This spring keeps the cam of a rope grab resting on the rope so that it is ready to lock, but so lightly that the grab slides up behind a climber: no more than about 1 N at the cam's nose, 24 mm from the pivot. It sits round a 13 mm sleeve under the cam, in a space 17.2 mm across and 2.6 mm high. One end is held by a 1 mm hole in the 3.5 mm back plate at -6.2,-4.9 mm from the pivot. The other pushes on a wall of the cam that runs down from 7.8,0.7 at 275 degrees with the cam shut. The cam opens 66 degrees clockwise from there, outdoors, and 10,000 springs are needed a year.

The force is tiny and the space is flat, which calls for thin wire on a large coil. I use 0.6 mm stainless 301 spring wire at 15 mm mean diameter and about 2.5 turns, 2.3 mm high.

The rate comes to about 10 Nmm per radian. With 45 degrees of preload the spring gives 8 Nmm when the cam is shut, and 19 Nmm at full opening. At the nose that is 19 / 24 = 0.8 N.

Opening the cam winds the coil tighter: the inside goes from 14.4 to about 13.4 mm, so it never grips the 13 mm sleeve. It is wound left-handed, so that clockwise opening tightens it.

The lower leg is short and turned down 3.3 mm, which holds it in the plate's hole without coming through. The upper leg is straight, 10 mm long, and lies along the cam's wall.

The part in FreeCAD (millimetres):

```python
"""Cam spring, drawn as fitted with the cam shut, so already wound up by its 45 degrees of preload.

Coil it to its free shape: 2.42 turns at 15.8 mm mean diameter, with the upper leg heading 320 degrees, not 275.
"""

from math import cos, radians, sin
import FreeCAD as App
import Part
from FreeCAD import Vector


def polar(r, angle, about=(0, 0)):
    return about[0] + r * cos(radians(angle)), about[1] + r * sin(radians(angle))


CAM_SPRING = dict(wire=0.6, r=7.5, turns=2, hand=1, preload=45, lower=(290, 2.5, -3.3), upper=(275, 10, 0))
COIL_GAP = 0.05
WIRE_BEND_R = 1


def coil(spring):
    """Degrees and pitch of a spring's coil, and the height of its upper leg over the lower."""
    angle = 360 * spring["turns"] + spring["hand"] * (spring["lower"][0] - 180 - spring["upper"][0]) % 360
    pitch = spring["wire"] + COIL_GAP
    return angle, pitch, pitch * angle / 360


def along_leg(spring, side, length, aside=0):
    """A point in plan on a spring's "lower" or "upper" leg, moved outward by aside."""
    heading = spring[side][0]
    return polar(length, heading, polar(spring["r"] + aside, heading + spring["hand"] * (90 if side == "upper" else -90)))


spring = CAM_SPRING

_, pitch, height = coil(spring)
heading, length, end = spring["lower"]

# The lower leg, from its bent end to the coil, in the upright plane along it
tip = Vector(*along_leg(spring, "lower", length), end)
bend_start = Vector(*along_leg(spring, "lower", length), -WIRE_BEND_R)
bend_x, bend_z = polar(WIRE_BEND_R, 45, (length - WIRE_BEND_R, -WIRE_BEND_R))
bend_middle = Vector(*along_leg(spring, "lower", bend_x), bend_z)
bend_end = Vector(*along_leg(spring, "lower", length - WIRE_BEND_R), 0)
lower = [
    Part.LineSegment(tip, bend_start).toShape(),
    Part.Arc(bend_start, bend_middle, bend_end).toShape(),
    Part.LineSegment(bend_end, Vector(*along_leg(spring, "lower", 0), 0)).toShape(),
]

helix = Part.makeHelix(pitch, height, spring["r"], 0, spring["hand"] > 0)
helix.rotate(Vector(0, 0, 0), Vector(0, 0, 1), heading - 90 * spring["hand"])

upper = Part.LineSegment(
    Vector(*along_leg(spring, "upper", 0), height),
    Vector(*along_leg(spring, "upper", spring["upper"][1]), height),
).toShape()

path = Part.Wire([*lower, *helix.Edges, upper])

profile = Part.Wire(Part.Circle(tip, Vector(0, 0, 1), spring["wire"] / 2).toShape())
result = path.makePipeShell([profile], True, False, 0)
Part.show(result)
```
